When a prosthetic hand closes round a can, the fingers press it into the palm, and the palm must not let it slide. Please design the gripping surface for that spot.

The palm is hard plastic. Take as datum the line across it where a flat area meets a hollow. Toward the fingers the flat is clear for 13 mm, up to the knuckle recesses. Toward the wrist the surface curves outward, as a hollow of 30 mm radius, for 34° before it reaches the heel. From the middle of the seat, 24 mm is free toward the little finger, where another recess begins, and at least as much toward the thumb.

Cans measure 50 to 65 mm in diameter and weigh up to 0.4 kg. The fingers press with about 8 N in all. Dry indoor use; 50 a year, replaceable in a clinic.

A 0.4 kg can weighs 3.9 N. With 8 N from the fingers and 8 N back from the palm, a friction of 0.25 would just hold it; rubber should give more than twice that, to be tested on real cans.

The pad is cut by laser from 1.5 mm NBR sheet and glued in. No mould is needed, because the sheet follows the hollow: over a 30 mm radius its two faces differ in length by only 5 %.

It covers most of the seat. Across the hand it is 46 mm, which leaves 1 mm to the little finger's recess. Along the hand, 11 mm lies on the flat and 32° of arc, 16.8 mm, in the hollow, so the blank is about 28 mm long. The corners have a 2 mm radius against peeling.

CAD program (CadQuery, mm):

```python
"""Palm pad."""

import cadquery as cq

PAD_T = 1.5
PAD_CORNER = 2
SCOOP_R = 30
width = 46
flat = 11  # length of the flat part
radius = -SCOOP_R  # of the glued face where it curves on; negative in a hollow
angle = 32
top = 0
bottom = -PAD_T

section = cq.Workplane("XZ").moveTo(0, (top + bottom) / 2).rect(width, top - bottom)
layer = section.extrude(flat).union(
    cq.Workplane("XZ")
    .moveTo(0, (top + bottom) / 2)
    .rect(width, top - bottom)
    .revolve(angle, (0, radius, 0), (radius, radius, 0))
)
ends = layer.faces("<Y or >Y")
layer = ends.edges("<X or >X").fillet(PAD_CORNER)

result = layer
```
